The screen of a reception robot sits in a frame, which joins glass, inner metal plate and back shell.

Datum: middle of the front face; x right, y up, depths to the rear.
- Outside: 340 × 234, corners 25; the back shell meets it at depth 20.
- Cover glass 335.2 × 229.2 × 1.5, flush in front, on foam tape 6.5 wide and 1 thick. The display behind it is 316 × 186, centred at y = −5.5. Together 610 g.
- Metal plate at depth 13, with screw places at (±146, 101), (±28, 101), (±146, −104), (±52, −104).
- Camera lens, 11.4 across, at (−64, 101).
- Clear spots in the glass for two sensors, 3 across, at (−43, 101) and (0, 101), and for a pinhole, 1.5 across, at (4.5, 101).
- In the right side at depth 11: a pinhole 2 across at y = 58, and a shallow oblong recess 14 × 4 at y = 36.
- Four M3 screws enter through the lower edge at x = ±135 and ±72, depth 11.
- The top must be level when the head leans back 20 degrees. A level round lid, 48 across, cuts into its middle, centred 29.5 behind the top front edge.
- Spray from above; 2,000 a year.

The frame is a shallow ring with many features at several depths, so it is injection moulded. PC-ABS keeps its shape beside a warm display and stands knocks at the corners.

The glass and its tape lie in a recess 2.5 mm deep, with 0.5 mm of play all round. Behind it a 2.5 mm web carries the tape. The display's opening is 318.4 × 188.4 mm, which leaves 10.8 mm of frame at each side: room for the 6.5 mm tape all round, and so for an unbroken seal.

Eight bosses run back to depth 13 and take 2.9 mm thread-forming screws from the metal plate. The side walls are 2.5 mm. Their rear edge has a rebate 1.6 mm wide and 0.8 mm deep for a foam strip against the back shell.

The top edge slopes up to the rear by 21 degrees, 20 for the lean and 1 for draft, so that it is level within a degree in use, and has a round notch for the lid. Slides form the screw holes in the lower edge, with seats about 1 mm deep for the heads. One more slide forms the pinhole and the recess in the right side.

The part in build123d (millimetres):

```python
"""Head frame."""

import math
from build123d import *

SIDES = (1, -1)
THIN_WALL = 2.5  # the side walls
HEAD_LEAN = 20
TILT_AT = Vector(0, 25, 810)
HEAD_W, HEAD_H, HEAD_R = 340, 234, 25
FRAME_DEPTH = 20
FACE_CAMERA = (-64, 101)
FACE_SENSORS, FACE_PINHOLE = ((-43, 101), (0, 101)), (4.5, 101)
MIC_RING_D = 48
MIC_RING_Y = 58
MIC_GROOVE = 0.8
PIVOT = (0, -58, -60)  # the tilt axis in the head's frame
CARRIER_DEPTH = 13


def both(*points):
    """Points and their mirror images across the centre line."""
    return [(s * p[0], *p[1:]) for p in points for s in SIDES]


CARRIER_SCREWS = both((146, 101), (28, 101), (146, -104), (52, -104))


def tan(degrees):
    return math.tan(math.radians(degrees))


HEAD = Location(TILT_AT, (90 - HEAD_LEAN, 0, 0)) * Pos(PIVOT).inverse()
HEAD_TOP = (HEAD * Pos(0, HEAD_H / 2)).position.Z


def rod(start, way, length, d, draft=0.0):
    """A cylinder from start along way; with draft it widens as it goes."""
    plane = Plane(start, z_dir=way)
    return Solid.make_cone(d / 2, d / 2 + length * tan(draft), length, plane) if draft else Solid.make_cylinder(d / 2, length, plane)


def across(points, d, y0, y1):
    """Holes along y at (x, z)."""
    return [rod((x, y0, z), BACK, y1 - y0, d) for x, z in points]


def boss(foot, way, length, screw):
    """A drafted screw boss that stands on foot and runs along way into its wall."""
    return rod(foot, way, length, screw * 1.9, 0.6)


def pilot(foot, way, depth, screw):
    """The cored hole of a boss, for a thread-forming screw."""
    mouth = Vector(foot) - Vector(way)
    return Solid.make_cone(screw * 0.41, screw * 0.41 - (depth + 1) * tan(0.5), depth + 1, Plane(mouth, z_dir=way))


def head_slab(inset, z0, z1):
    """The frame between two depths: all its sides have draft, and its top is level within a degree when the head leans back 20 degrees."""
    wires = []
    for z in (z0, z1):
        less, rise = inset + (z + FRAME_DEPTH) * tan(1), -z * tan(HEAD_LEAN)
        with BuildSketch(Plane.XY.offset(z)) as ring:
            with Locations((0, rise / 2)):
                RectangleRounded(HEAD_W - 2 * less, HEAD_H + rise - 2 * less, HEAD_R - less)
        wires.append(ring.sketch.face().outer_wire())
    return Solid.make_loft(wires, ruled=True)


UP = (0, 0, 1)
BACK = (0, 1, 0)
CLEAR = {3: 3.4, 4: 4.5, 5: 5.5, 6: 6.6}
GLASS_T, GLASS_INSET, GLASS_PLAY, FACE_DEPTH = 1.5, 2.4, 0.5, 5
SCREEN_TAPE_T = 1
DISPLAY, DISPLAY_Y = (316, 186, 5.5), -5.5  # a narrow-border 14 inch panel, with its drivers along the lower edge
BACK_SCREWS, BACK_SCREW_SEAT, BACK_SCREW_Y = both((135, -11), (72, -11)), 6, 1.2 - HEAD_H / 2
SEAL_W = 1.6
SEAL_ROOM = 0.8
SIDE_Z, PINHOLE_Y, SIDE_RECESS_Y, SIDE_RECESS = -11, 58, 36, (14, 4, 0.8)  # a pinhole and an oblong recess in the frame's right side, at +x


def mic_disc(d, z0, z1):
    return rod((0, MIC_RING_Y, z0), UP, z1 - z0, d)


def mic_notch():
    return mic_disc(MIC_RING_D + 2 * MIC_GROOVE, HEAD_TOP - 3.5, HEAD_TOP + 2).moved(HEAD.inverse())


def frame_screw_holes():
    return across(BACK_SCREWS, CLEAR[3], -HEAD_H / 2 - 4, 4 - HEAD_H / 2) + across(BACK_SCREWS, BACK_SCREW_SEAT, -HEAD_H / 2 - 4, BACK_SCREW_Y)


def frame_side_openings():
    with BuildPart() as recess:
        with BuildSketch(Plane.YZ.offset(HEAD_W / 2 - SIDE_RECESS[2])):
            with Locations((SIDE_RECESS_Y, SIDE_Z)):
                SlotOverall(*SIDE_RECESS[:2])
        extrude(amount=5)
    return [rod((HEAD_W / 2 - 4, PINHOLE_Y, SIDE_Z), (1, 0, 0), 8, 2), recess.part.solid()]


with BuildPart() as frame:
    add(head_slab(0, 0, -FRAME_DEPTH))
    fillet(faces().sort_by(Axis.Z)[-1].edges(), 0.8)
    add(head_slab(THIN_WALL, -FACE_DEPTH, -FRAME_DEPTH - 1), mode=Mode.SUBTRACT)
    add([boss((*p, -CARRIER_DEPTH), UP, CARRIER_DEPTH - FACE_DEPTH + 0.5, 2.9) for p in CARRIER_SCREWS])
    with BuildSketch():
        RectangleRounded(HEAD_W - 2 * (GLASS_INSET - GLASS_PLAY), HEAD_H - 2 * (GLASS_INSET - GLASS_PLAY), HEAD_R - GLASS_INSET + GLASS_PLAY)
    extrude(amount=-GLASS_T - SCREEN_TAPE_T, mode=Mode.SUBTRACT)
    add(head_slab(THIN_WALL - SEAL_W, SEAL_ROOM - FRAME_DEPTH, -FRAME_DEPTH - 1), mode=Mode.SUBTRACT)
    with BuildSketch():
        with Locations((0, DISPLAY_Y)):
            RectangleRounded(DISPLAY[0] + 2.4, DISPLAY[1] + 2.4, 2)
        with Locations(FACE_CAMERA):
            Circle(6)
        with Locations(*FACE_SENSORS):
            Circle(2)
        with Locations(FACE_PINHOLE):
            Circle(1)
    extrude(amount=-FACE_DEPTH - 0.5, mode=Mode.SUBTRACT)
    add([pilot((*p, -CARRIER_DEPTH), UP, CARRIER_DEPTH - FACE_DEPTH + 0.5, 2.9) for p in CARRIER_SCREWS], mode=Mode.SUBTRACT)
    add([mic_notch(), *frame_screw_holes(), *frame_side_openings()], mode=Mode.SUBTRACT)

result = frame.part
```
